In a prosthetic hand, a servo in the palm bends the little finger through this rod. Datum: knuckle axis, y toward the back of the hand, z toward the fingertip.
- Finger end: a hardened 2 mm pin, 6.5 mm from the knuckle axis. It moves from (4.2, −5.0) to (5.0, 4.2) as the finger closes by 90°.
- Servo end: a bush 2.96 mm across and 1.9 mm long on a 5 mm crank, which turns about (−14.3, −61.8).
- The rod runs in a slot 2.2 mm wide.
- A circuit board lies behind it, its underside at y = −3, from z = −30 to −78. The rod must clear it in every position.
- The servo stalls at 0.59 N m, and may do so with the finger straight.
- Needed: 20 a year.

The crank reaches both ends of the finger's travel only if the rod is between 63.7 and 64.7 mm long. 64.3 mm lies near the middle. With the finger straight the crank still leans 23.6° to the rod, so the stall push is 118 N / sin 23.6°, about 295 N.

A straight rod would run into the board. This one bends 5.5 mm toward the palm, 29 mm from the finger's eye. There 295 N × 5.5 mm on a width of 3.4 mm and a thickness of 1.5 mm gives about 560 MPa, plus 58 MPa direct. Hard 301 spring stainless takes that; soft sheet would stay bent.

The 1.5 mm thickness leaves 0.35 mm on each side in the slot. It would buckle sideways at about 440 N even with pinned ends. The outline is laser-cut flat, bends included, and the eyes are reamed: 2.03 mm for the pin and 3 mm for the bush.

CAD program (build123d, mm):

```python
"""Little rod. Origin in the middle of the finger's eye, not on the knuckle axis: x toward the servo's eye, y toward the back of the hand, z through the thickness."""

import math
from dataclasses import dataclass
from build123d import *

RUNNING = 2.03
LINK_T = 1.5
EYE_R = 2.3
NECK_R = 1.5
ROD_W, ROD_EYE_R = 3.4, 2.8
BUSH_HOLE = 3


@dataclass(frozen=True)
class Size:
    """One size of finger. A section is (width, depth toward the palm, depth toward the back, corner radius)."""
    first: float
    middle: float
    tip: float
    tongue: float
    first_section: tuple
    middle_section: tuple
    tip_section: tuple
    scoops: tuple  # at the root and end of the first segment, and at the end of the middle one


LARGE = Size(38, 25, 24, 8.4, (16, 7.2, 7.4, 5), (14.4, 6.6, 7, 5.6), (13.4, 5.8, 6.6, 4.8), (13, 16, 11.5))
SMALL = Size(31, 20, 18, 6.4, (14, 6.6, 7.2, 4.6), (12.4, 6.3, 6.8, 4.2), (11.6, 5.4, 6.2, 4.2), (13, 12, 8.5))
FRONT_Y = -8.3
BACK_Y = 7.3
KNUCKLE_Y, KNUCKLE_Z, FINGER_PITCH, MIDDLE_X, SPLAY = 6, 113, 20, -9, 6


@dataclass(frozen=True)
class Finger:
    """Where a finger stands."""
    name: str
    size: Size
    x: float
    z: float
    splay: float
    servo: tuple  # y, z of the output
    side: int  # the case lies toward +x or -x
    end: int  # the output is at the case's upper or lower end
    rod: float
    knees: tuple = ()  # along and across the rod, where it bends round its neighbours


FINGERS = [
    Finger("index", LARGE, MIDDLE_X - FINGER_PITCH, KNUCKLE_Z, 0, (BACK_Y - KNUCKLE_Y, -48.9), 1, -1, 48.5),
    Finger("middle", LARGE, MIDDLE_X, KNUCKLE_Z, 0, (FRONT_Y - KNUCKLE_Y, -43), 1, -1, 46.5, ((10, 0.5), (27, -3.8))),
    Finger("ring", LARGE, MIDDLE_X + FINGER_PITCH, KNUCKLE_Z, 0, (BACK_Y - KNUCKLE_Y, -66.1), -1, 1, 65.7),
    Finger("little", SMALL, 32.5, 107, SPLAY, (FRONT_Y - KNUCKLE_Y, -61.8), -1, 1, 64.3, ((9, 0.5), (29, -5.5)))]


def strip(width, *points, eyes):
    """A flat link along points, with an eye (radius, hole) at each end."""
    ends = (points[0], points[-1])
    with BuildSketch() as sketch:
        for a, b in zip(points, points[1:]):
            SlotCenterPoint(((a[0] + b[0]) / 2, (a[1] + b[1]) / 2), b, width)
        for end, (radius, hole) in zip(ends, eyes):
            with Locations(end):
                Circle(radius)
            fillet([v for line in sketch.edges().filter_by(GeomType.LINE) for v in line.vertices() if math.dist((v.X, v.Y), end) < radius + 0.01], NECK_R)
        for end, (radius, hole) in zip(ends, eyes):
            with Locations(end):
                Circle(hole / 2, mode=Mode.SUBTRACT)
    return sketch.sketch


def across(sketch, width, mode=Mode.SUBTRACT):
    extrude(sketch, width / 2, both=True, mode=mode)


finger = FINGERS[3]

with BuildPart() as plate:
    across(strip(ROD_W, (0, 0), *finger.knees, (finger.rod, 0), eyes=[(EYE_R, RUNNING), (ROD_EYE_R, BUSH_HOLE)]), LINK_T, Mode.ADD)

result = plate.part
```
